The plugs from a robot's control cabinet enter its base through one removable plate. Sizes are in mm from the plate's centre, x to the right and y up, seen from outside.

- Seat: a recess 185 × 111 with R9 corners, round a window 158 × 84. Six M5 threads at x = 0 and ±85, y = ±48. A rubber gasket, squeezed to 0.85, lies between seat and plate.
- Power socket, upright at x = −44: cut-out 35 × 65, four M4 screws on 32 × 83.
- Signal socket, upright at x = 8: cut-out 35 × 52, four M4 screws on 32 × 70.
- Battery holder at (66, 26): a Ø20 body passes through; two M3 screws, 32 apart, one above the other.
- Circuit board behind, centred at (56, −15): four M3 standoffs on 34 × 40.
- Earth terminal behind, M4, at (35.5, 14).
- Plugs are pushed and levered by hand.
- Indoors, IP54; 400 a year.

Everything here is a flat pattern of openings, so I cut the plate by laser from S235 sheet and then drill and tap it. Steel also gives the earth terminal a sound thread.

The thickness is 4 mm. An M4 screw then has 4 / 0.7 = 5.7 turns and an M3 has up to 8, so sockets, holder and standoffs screw straight into the plate. No nuts are needed behind it.

The power socket's screws and the holder's upper one stand over the seat's edge at y = 42, so they must not come out behind the plate. Through the sockets' 4 mm flanges that means M4 × 8. Through the holder's 3 mm flange it means M3 × 6, which has 3 / 0.5 = 6 turns. All these threads run through the plate, so screws and standoffs go in with medium thread lock, which keeps splashes out.

The outline is 182 × 108 with R8 corners, which leaves 1.5 mm all round in the recess. The six fixing holes are 5.5 mm. Between the two socket cut-outs 52 − 35 = 17 mm of metal remains, which keeps the plate stiff when a plug is levered home. The battery hole is Ø21, half a millimetre clear of the holder all round.

CAD program (CadQuery, mm):

```python
"""Connector plate."""

import cadquery as cq

CLEARANCE = {3: 3.4, 4: 4.5, 5: 5.5, 6: 6.6, 8: 9, 10: 11}

PANEL_SIZE = (182, 108)
PANEL_SCREWS = (170, 96)
PANEL_THICK = 4

# x, screws, cutout
POWER_SOCKET = (-44, (32, 83), (35, 65))  # housing size 10B
SIGNAL_SOCKET = (8, (32, 70), (35, 52))  # housing size 6B
SOCKETS = (POWER_SOCKET, SIGNAL_SOCKET)
HOLDER_AT, HOLDER_D, HOLDER_SCREWS = (66, 26), 20, 32
BOARD_AT = (56, -15)
BOARD_SCREWS = (34, 40)


def corners_of(centre, size):
    return [(centre[0] + i * size[0] / 2, centre[1] + j * size[1] / 2) for i in (-1, 1) for j in (-1, 1)]


BASE_PANEL_HOLES = [(i * PANEL_SCREWS[0] / 2, j * PANEL_SCREWS[1] / 2) for i in (-1, 0, 1) for j in (-1, 1)]
PANEL_SOCKET_HOLES = [p for x, screws, _ in SOCKETS for p in corners_of((x, 0), screws)]
PANEL_HOLDER_HOLES = [(HOLDER_AT[0], HOLDER_AT[1] + k * HOLDER_SCREWS / 2) for k in (-1, 1)]
PANEL_BOARD_HOLES = corners_of(BOARD_AT, BOARD_SCREWS)
PANEL_EARTH_HOLE = [(35.5, 14)]

plate = cq.Workplane("XY").rect(*PANEL_SIZE).extrude(PANEL_THICK).edges("|Z").fillet(8)

for x, _, cutout in SOCKETS:
    opening = cq.Workplane("XY").center(x, 0).rect(*cutout).extrude(PANEL_THICK).edges("|Z").fillet(2)
    plate = plate.cut(opening)

plate = (
    plate.faces(">Z")
    .workplane(origin=(0, 0, PANEL_THICK))
    .pushPoints(BASE_PANEL_HOLES)
    .hole(CLEARANCE[5])
    .pushPoints([HOLDER_AT])
    .hole(HOLDER_D + 1)
    .pushPoints(PANEL_SOCKET_HOLES + PANEL_EARTH_HOLE)
    .hole(4)
    .pushPoints(PANEL_HOLDER_HOLES + PANEL_BOARD_HOLES)
    .hole(3)
)

result = plate
```
